This is the plate between a vehicle's steered wheel fork and its steering bearing. Measure from the steering axis, and up or down from the bearing's lower face.

The bearing's geared ring has a 196.2 mm bore to centre on and eight M12 threads on 236 mm. Below, the plate carries an upright fork plate, 20 mm thick and 184 mm wide, whose inner face is 52 mm off the axis; they are joined for good. Two motor leads, 12 and 7 mm, run down the axis and twist.

Beside the ring, a pinion's 42 mm end washer, 162 mm from the axis, hangs 2 mm below the datum. With angles counted from the side opposite the pinion, where the fork stands with the wheel straight, the plate must trip two inductive switches (150 mm radius, ±97°, faces 2 mm above the datum) and hit two 24 mm posts at 176 mm radius, ±103.8°. The posts reach 18 mm below the datum.

Wheel load is 4.9 kN; steering torque peaks at 400 Nm. Sixty a year.

Flatness under the bearing and a clear path past the pinion's washer decide this part. It is cut by laser from 20 mm S355 and welded to the fork. Only then is its top faced to 18 mm, because welding would pull a finished seat out of flat.

Facing leaves a spigot 2 mm high and 196.1 mm across, which centres the ring with 0.1 mm of play. Eight 13.5 mm holes take M12 screws from below. The 90 mm centre hole gives the leads room to twist.

The washer reaches in to 141 mm from the axis, so the disc is 272 mm across and passes it with 5 mm.

One lug, 30 mm wide and reaching 190 mm, both trips the switches and meets the posts, at 95° each way. At peak torque a post pushes with 400/0.176 = 2.3 kN, 40 mm outside the rim. That bends the lug's root with 34 MPa.

Three 9 mm holes hold the disc for machining.

The part in OpenSCAD (millimetres):

```openscad
// Fork disc. Its top is faced, but for a spigot that centres the gear ring.
// z = 0 is its underside, 18 below the bearing's lower face; +x points away from the pinion, wheel straight.

$fn = 96;
eps = 0.01;

CLEAR_8 = 9;
CLEAR_12 = 13.5;
FACING = 2;  // milled off a seat

// Points on a bolt circle.
function around(d, count, start = 0) =
    [for (k = [0 : count - 1]) d / 2 * [cos(start + 360 * k / count), sin(start + 360 * k / count)]];

PLATE_T = 20;
STEER_RACE = 196;
STEER_OUTER = around(236, 8, 22.5);
LUG_R = 190;
LUG_W = 30;
RING_PLAY = 0.1;

// Rectangular boss from z0 to z1, its upright edges rounded.
module pad(size, z0, z1, radius) {
    translate([0, 0, z0])
        linear_extrude(z1 - z0)
            offset(r = radius)
                square([size[0] - 2 * radius, size[1] - 2 * radius], center = true);
}

// Round holes through from z0 to z1.
module bore(d, z0, z1, points) {
    for (p = points)
        translate([p[0], p[1], z0 - eps])
            cylinder(d = d, h = z1 - z0 + 2 * eps);
}

DISC_D = 272;
DISC_BORE = 90;
DISC_CLAMPS = around(140, 3, 60);  // and its tooling holes

thick = PLATE_T - FACING;
spigot = STEER_RACE + RING_PLAY;
spigot_chamfer = 0.5;

difference() {
    union() {
        rotate_extrude($fn = 360)
            polygon([
                [DISC_BORE / 2, 0],
                [DISC_D / 2, 0],
                [DISC_D / 2, thick],
                [spigot / 2, thick],
                [spigot / 2, PLATE_T - spigot_chamfer],
                [spigot / 2 - spigot_chamfer, PLATE_T],
                [DISC_BORE / 2, PLATE_T]
            ]);
        // trips the limit switches and meets the stop posts
        translate([LUG_R / 2 + 50, 0, 0])
            pad([LUG_R - 100, LUG_W], 0, thick, 4);
    }
    bore(CLEAR_12, 0, thick, STEER_OUTER);
    bore(CLEAR_8, 0, PLATE_T, DISC_CLAMPS);
}
```
